This panel closes one flank of an unmanned vehicle's nose against mud and stones. From the front face of the nose post (distances back) and the top of the lower rail (heights), M6 threads sit at 20 back, 55 and 425 up, and at 110 and 430 back, 345 up. The front wall starts 606 back at rail height and leans 19 degrees forward; the lid's top is 462 up, riveted at 80 and 380 back, 448 up. A steering gaiter 60 mm across passes through at 325 back, 57 up, and a brake hose, in a grommet for a 32 mm hole, at 235 back, 125 up. Two upright 8 mm plates, centred 180 and 304 back, cross it from 365 up and are lifted out for service. Twenty a year.

Nothing heavy hangs on this panel, so 2 mm 5052 sheet is enough with its bottom edge held, as set out at the end; it resists wet mud and weighs a third of steel. It stays flat. Laser cutting gives every opening in one pass, and at 20 a year there is no tool to pay for.

The rear edge follows the wall's slope with a 2 mm gap. The two upright plates get 12 mm slots that are open at the top, so they lift out with the panel in place, once the lid above them is off; its four rivets are drilled out first. For the gaiter there is a 76 mm wide opening from the bottom edge up to 99 mm, which leaves 8 mm on each side and 12 above. A 64 mm opening would leave 2 mm at the sides, which is too little: the panel can shift 1.5 mm on its screws and the steering rack 0.5 mm on its own, so the sheet's edge could rub through the rubber. Mud and stones would get in beside the gaiter, and through the 27 mm between it and the rail. So a 3 mm rubber sheet, 110 wide and 126 high, is riveted over the outside of the opening, with a washer under each of its six rivets. It has a 64 mm hole for the gaiter and a slit from there down, which yields to the tie rod and lets the panel come off.

Screw holes are 9 mm for M6, because a welded frame does not place its threads exactly; the rivet holes are 4.1. All cut edges have a 0.4 mm chamfer on both faces, for hands and for the coating.

The lower rail holds the panel along its bottom. A straight edge 12 mm above the rail would let in mud and small stones, and with no low screw its rear corner would hang 333 mm below the screws at 345 up, where 50 N on a strip 200 mm wide bends it 50 x 333³ / (3 x 70,000 x 133) = 66 mm. The lower corner in front of the gaiter's opening, 267 mm from the post's screws, would by the same sum bend up to 34 mm. So from 595 to 45 back the edge laps the rail's outer face by 8 mm, which closes the gap and lets the rail take a push on either corner. Two notches 20 mm wide, up to 2 mm above the rail, clear the wishbone's lugs at 90 and 260 back; beyond both ends of that stretch the edge stays 5 mm above the rail, clear of the frame's welds. At 500 back a tab 40 mm wide reaches 35 mm below the rail's top, flat on the rail's outer face, with a 9 mm hole 20 mm below that top. Its screw holds the rear corner against a pull as well. The rail's designer is asked for an M6 rivet nut behind that hole, in the rail's outer face. The front corner has no such screw, because the wishbone's pivot is in the way: a pull of 50 N outward still bends it 34 mm, but at 50 x 267 / 133 = 100 MPa, under the 130 at which 5052-H32 may yield, it springs back.

CAD program (CadQuery, mm):

```python
"""Nose side, seen flat: X runs forward and Y up, from the vehicle's origin.

The nose post's front face is at x = 1120 and the lower rail's top at y = 275; the sheet's middle is at z = 0.
"""

from math import radians, tan
import cadquery as cq

TUBE = 40
PANEL_HOLE = 9
RAIL_Z, WAIST_Z = 255, 620
NOSE_X = 1120
DECK_Z, NOSE_Z = 960, 735
RAIL_TOP, WAIST_TOP = RAIL_Z + TUBE / 2, WAIST_Z + TUBE / 2
SKIN = 2
EDGE_BREAK = 0.4  # the chamfer on cut edges that a hand meets
SLANT, SLANT_FOOT_X = 19, 514  # the front wall's lean, and its face at the top of the rails
BRIDGE_X = (821, 935)
BRIDGE_T = 8
HOOP_T = 10
RACK_X = 795
RACK_Z = 332
NOSE_PORT = (885, 400)
SIDES = (-1, 1)


def slant_x(z):
    """The front wall's face at height z."""
    return SLANT_FOOT_X + (z - RAIL_TOP) * tan(radians(SLANT))


NOSE_ROW, NOSE_POST_ROW = (690, 1010), (330, 700)
PANEL_SCREWS = [(x, WAIST_Z) for x in NOSE_ROW] + [(NOSE_X - TUBE / 2, z) for z in NOSE_POST_ROW]
LID_RIVETS = [(x, NOSE_Z - 12) for x in (740, 1040)]


def span(size, middle=0):
    return middle - size / 2, middle + size / 2


def block(xs, ys, r):
    """A box between limits, taller than the sheet is thick, with its upright edges rounded."""
    return (
        cq.Workplane("XY")
        .box(xs[1] - xs[0], ys[1] - ys[0], 2 * SKIN)
        .edges("|Z")
        .fillet(r)
        .translate((sum(xs) / 2, sum(ys) / 2, 0))
    )


as_cut = False

low, top = RAIL_TOP + 5, NOSE_Z + SKIN
lap, lap_x = RAIL_TOP - 8, (NOSE_X - 595, NOSE_X - 45)  # over the rail's outer face, between the frame's welds
tab, tab_middle = RAIL_TOP - 35, NOSE_X - 500  # screwed to the rail's outer face
tab_x = span(40, tab_middle)

side = (
    cq.Workplane("XY", origin=(0, 0, -SKIN / 2))
    .polyline([
        (slant_x(low) + 2, low), (lap_x[0], low), (lap_x[0], lap), (tab_x[0], lap), (tab_x[0], tab), (tab_x[1], tab),
        (tab_x[1], lap), (lap_x[1], lap), (lap_x[1], low), (NOSE_X - 1, low), (NOSE_X - 1, top), (slant_x(top) + 2, top),
    ])
    .close()
    .extrude(SKIN)
)
# the corners along the lower edge, then the tab's
side = (
    side.edges("|Z")
    .edges(cq.selectors.BoxSelector((lap_x[0] - 1, lap - 1, -SKIN), (NOSE_X, low + 1, SKIN)))
    .fillet(3)
)
side = side.edges("|Z and <Y").fillet(5)

side = side.cut(block(span(76, RACK_X), (0, RACK_Z + 42), 20))  # for the tie rod and its gaiter
for x in (NOSE_X - 260, NOSE_X - 90):
    side = side.cut(block(span(20, x), (0, RAIL_TOP + 2), 3))  # for the wishbone's lugs
for x, s in zip(BRIDGE_X, SIDES):
    side = side.cut(block(span(BRIDGE_T + 4, x + s * HOOP_T / 2), (WAIST_TOP - 2, DECK_Z), 2))

side = (
    side.faces(">Z").workplane(origin=(0, 0, 0))
    .pushPoints(PANEL_SCREWS + [(tab_middle, RAIL_Z)]).hole(PANEL_HOLE)
    .pushPoints([NOSE_PORT]).hole(32)
    .pushPoints(LID_RIVETS).hole(4.1)
    # for the rubber sheet around the gaiter
    .pushPoints([(RACK_X + s * 47, RAIL_TOP + up) for up in (15, 65, 110) for s in SIDES]).hole(4.1)
)
if not as_cut:
    side = side.faces("|Z").edges().chamfer(EDGE_BREAK)

result = side
```
